- Runs in a 32 mm anodised barrel, pulls a rod in when air at up to 10 bar acts on its front, and is the rod's second bearing.
- Stroke: 25 mm. The covers reach 4 mm (front) and 3 mm (rear) into the 51 mm long barrel, so their inner faces are 44 mm apart.
- Rod: 19.96 mm shank ending in a flat shoulder. The piston covers its last 13.5 mm, where the rod's O-ring seals. Below the shoulder an M10 x 1 tail, 17 mm long, carries a nut 10 mm high.
- Rings to carry: U-cup 32 x 24 x 3.25, facing front; split magnet 31 x 25 x 3; split guide ring 5 mm wide with a wall of 1.45 to 1.50 mm.
- Rubber rings, 18.6 mm bore and 1.5 mm thick, lie on both faces. The rod holds the front one.
- A spring, 20.1 mm inside, presses on the rear one with 23 to 37 N and needs centring.
- Side force through the guide ring: up to 3.7 kN.
- 0 to 60 °C. 5,000 a year.

Side force must go from guide ring to rod without bending the threaded tail. So the piston is one piece with a 19.98 mm seat, 13.5 mm deep, on the rod's ground shank. The nut only clamps its 5.5 mm thick floor against the shoulder.

The body is 31.4 mm across and never touches the barrel. The guide ring's groove is 28.95 mm across, which gives the thickest ring 0.05 mm of play. The ring is at the rear, as far from the rod's front bearing as possible. The magnet and the seal follow toward the front. Three grooves and four lands add up to 16 mm.

A 19 mm pilot, 3 mm long, holds the rear rubber ring on its first half and centres the spring on the rest.

6061-T6 keeps the moving mass low and doesn't disturb the magnet. Seat and grooves are turned in one chucking, so the guide ring runs true to the rod.

CAD program (build123d, mm):

```python
"""Piston. The rear face is z = 0. The nut clamps the pilot and the seat's floor against the rod's shoulder."""

import math
from build123d import *

BORE, ROD_D, STROKE = 32, 20, 25
EDGE, LEAD_IN = 0.3, 0.5
SEAL_LEAD_ANGLE = 30  # of every bore that a seal enters
BARREL_L = 51
FRONT_SPIGOT_L = 4
REAR_SPIGOT_L = 3
ROD_PLAY = 0.04  # f7 in the bush
PISTON_D, PISTON_LAND, GROOVE_PLAY = 31.4, 1, 0.15
SEAT_PLAY, SEAT_L, SEAT_LEAD_L, TAIL_HOLE_D = 0.02, 13.5, 0.8, 10.5
NECK_D, PILOT_L = 19, 3  # the rod's neck and the piston's spring pilot each carry a cushion ring
CUP_BORE = 24
CUP_GROOVE_W = 3.5
MAGNET_BORE = 25
MAGNET_T = 3
GUIDE_BORE = 29
GUIDE_W = 5
GUIDE_ROOT_D = GUIDE_BORE - 0.05  # h8; the thickest ring still runs free in the anodised bore when hot
CUSHION_T = 1.5
SEAL_LEAD = math.tan(math.radians(SEAL_LEAD_ANGLE))
SHANK_D = ROD_D - ROD_PLAY
SEAT_D = SHANK_D + SEAT_PLAY
PISTON_L = BARREL_L - FRONT_SPIGOT_L - REAR_SPIGOT_L - 2 * CUSHION_T - STROKE
GUIDE_Z = PISTON_LAND  # this and the next three: from the piston's rear face
MAGNET_Z = GUIDE_Z + GUIDE_W + GROOVE_PLAY + PISTON_LAND
CUP_Z = PISTON_L - PISTON_LAND - CUP_GROOVE_W
SEAT_Z = PISTON_L - SEAT_L
PISTON_GROOVES = [(GUIDE_Z, GUIDE_W + GROOVE_PLAY, GUIDE_ROOT_D), (MAGNET_Z, MAGNET_T + GROOVE_PLAY, MAGNET_BORE), (CUP_Z, CUP_GROOVE_W, CUP_BORE)]
UPWARD = (Align.CENTER, Align.CENTER, Align.MIN)
DOWNWARD = (Align.CENTER, Align.CENTER, Align.MAX)


def rim(part, d, z):
    """The circular edges of that diameter at that height."""
    circles = part.edges().filter_by(GeomType.CIRCLE)
    return [e for e in circles if abs(2 * e.radius - d) < 1e-4 and abs(e.arc_center.Z - z) < 1e-4]


def half_section(points):
    """A closed outline of (radius, height) points, to revolve about Z."""
    with BuildSketch(Plane.XZ) as outline:
        with BuildLine():
            Polyline(*points, close=True)
        make_face()
    return outline.sketch


def groove(z, width, root_d):
    """What an outside groove takes away, from z upward."""
    return half_section([(root_d / 2, z), (BORE / 2, z), (BORE / 2, z + width), (root_d / 2, z + width)])


with BuildPart() as piston:
    Cylinder(PISTON_D / 2, PISTON_L, align=UPWARD)
    Cylinder(NECK_D / 2, PILOT_L, align=DOWNWARD)
    with Locations((0, 0, PISTON_L)):
        Cylinder(TAIL_HOLE_D / 2, PISTON_L + PILOT_L, align=DOWNWARD, mode=Mode.SUBTRACT)
        Cylinder(SEAT_D / 2, SEAT_L, align=DOWNWARD, mode=Mode.SUBTRACT)
        Cone(SEAT_D / 2, SEAT_D / 2 + SEAT_LEAD_L * SEAL_LEAD, SEAT_LEAD_L, align=DOWNWARD, mode=Mode.SUBTRACT)
    chamfer(rim(piston, PISTON_D, PISTON_L) + rim(piston, PISTON_D, 0) + rim(piston, TAIL_HOLE_D, SEAT_Z), EDGE)
    chamfer(rim(piston, NECK_D, -PILOT_L), LEAD_IN)
    for sizes in PISTON_GROOVES:
        revolve(groove(*sizes), Axis.Z, mode=Mode.SUBTRACT)

result = piston.part
```
